Purpose: a loose disc that gives an actuator's brake its friction. Thrust presses it between a hardened steel hub and a hardened steel plate. It must stop the screw from running back, yet let the motor drive the load down through it.

On the screw's axis:
- journal through the disc, 11.95 mm
- hub face, 12 to 35 mm across; plate face, from a 13 mm bore outward
- sleeve around it, 37 mm bore

At 2,500 N the load drives back with 1.8 Nm. The drive can give 3.2 Nm at the screw, of which 0.2 is lost to drag. The brake must stand 5,000 N at rest. The faces run in lithium grease, whose friction may vary widely around 0.12. The parts around it can be made to suit any thickness from 0.8 to 2 mm. 8,000 a year, two in each actuator.

The friction radius decides whether the brake both holds and lets go. With 28 mm outside, the mean radius is 10.6 mm. Holding then needs friction above 1.8 / (2.5 x 10.6) = 0.07. Lowering works up to (3.2 - 0.2 + 1.8) / (2.5 x 10.6) = 0.18. The expected 0.12 lies in the middle.

Phosphor bronze runs well on hardened steel in grease. The disc is a flat 1 mm blank, so at 8,000 a year it is stamped from hard strip in one stroke and deburred.

Six slots, 4.5 x 1.5 mm, hold grease between the faces. They lie within the contact ring and leave about 445 mm²: 5.6 MPa at 2,500 N and 11 MPa at rest under 5,000 N. The 12.2 mm bore centres the disc loosely on the journal, so it can float and share the sliding between both faces.

The model, in FreeCAD:

```python
"""Friction disc."""

import FreeCAD as App
import Part
from FreeCAD import Vector

DISC_D, DISC_BORE, DISC_T = 28, 12.2, 1
GREASE_SLOTS, GREASE_SLOT_R, GREASE_SLOT_L, GREASE_SLOT_W = 6, 10, 3, 1.5


def rod(d, z0, z1):
    """A round step between two heights."""
    return Part.makeCylinder(d / 2, abs(z1 - z0), Vector(0, 0, min(z0, z1)))


def make_ring(d, hole, length):
    return rod(d, 0, length).cut(rod(hole, 0, length))


def make_slot():
    x0 = GREASE_SLOT_R - GREASE_SLOT_L / 2
    x1 = GREASE_SLOT_R + GREASE_SLOT_L / 2
    r = GREASE_SLOT_W / 2
    wire = Part.Wire([
        Part.LineSegment(Vector(x0, -r, 0), Vector(x1, -r, 0)).toShape(),
        Part.Arc(Vector(x1, -r, 0), Vector(x1 + r, 0, 0), Vector(x1, r, 0)).toShape(),
        Part.LineSegment(Vector(x1, r, 0), Vector(x0, r, 0)).toShape(),
        Part.Arc(Vector(x0, r, 0), Vector(x0 - r, 0, 0), Vector(x0, -r, 0)).toShape(),
    ])
    return Part.Face(wire).extrude(Vector(0, 0, DISC_T))


disc = make_ring(DISC_D, DISC_BORE, DISC_T)
slot = make_slot()
for i in range(GREASE_SLOTS):
    disc = disc.cut(slot.rotated(Vector(0, 0, 0), Vector(0, 0, 1), i * 360 / GREASE_SLOTS))

result = disc
Part.show(result)
```
